- A torque sensor in a robot's joint is a wheel with four spokes that carry strain gauges. Grease from the gear below must not reach them.
- The barrier closes the four windows from the gear's side, on the wheel's flat underside.
- Windows: between 45 and 78 mm diameter.
- Inside them, the gear's boss, 40 mm across, passes up into the hub.
- Outside them, a lip with an 81 mm bore stands down from the wheel.
- A fixed nose faces the underside at a distance of 0.5 mm and turns against it.
- It must not carry torque that the gauges should see; the joint peaks at 180 N·m.
- Contact with gear grease; indoor temperatures plus motor heat.
- Needed: four a year.

Anything that bridges the windows lies parallel to the spokes, so it has to be far softer than they are. A flat ring of NBR does that, and NBR stands up to grease. With a shear modulus near 1 MPa, a 0.25 mm sheet across these windows resists with about 2.4 N·m per radian. A twist of a milliradian therefore steals 0.002 N·m.

The thickness also comes from the gap: 0.25 mm on the wheel leaves 0.25 mm to the nose that turns past it.

The outside is 80.4 mm, which drops into the lip with 0.3 mm all round and overlaps the windows by 1.2 mm. The hole is 41 mm, clear of the boss, with 2 mm of overlap at the hub. Those two rims take the adhesive. The ring is laser-cut from sheet, so it needs no die.

The model, in CadQuery:

```python
"""Sensor foil 25."""

import cadquery as cq

ROLLER_OD = 86
FOIL = 0.25  # keeps the gear's grease from the gauges
boss = 40

foil = (
    cq.Workplane("XY")
    .circle(ROLLER_OD / 2 - 2.8)
    .circle(boss / 2 + 0.5)
    .extrude(FOIL)
)

result = foil
```
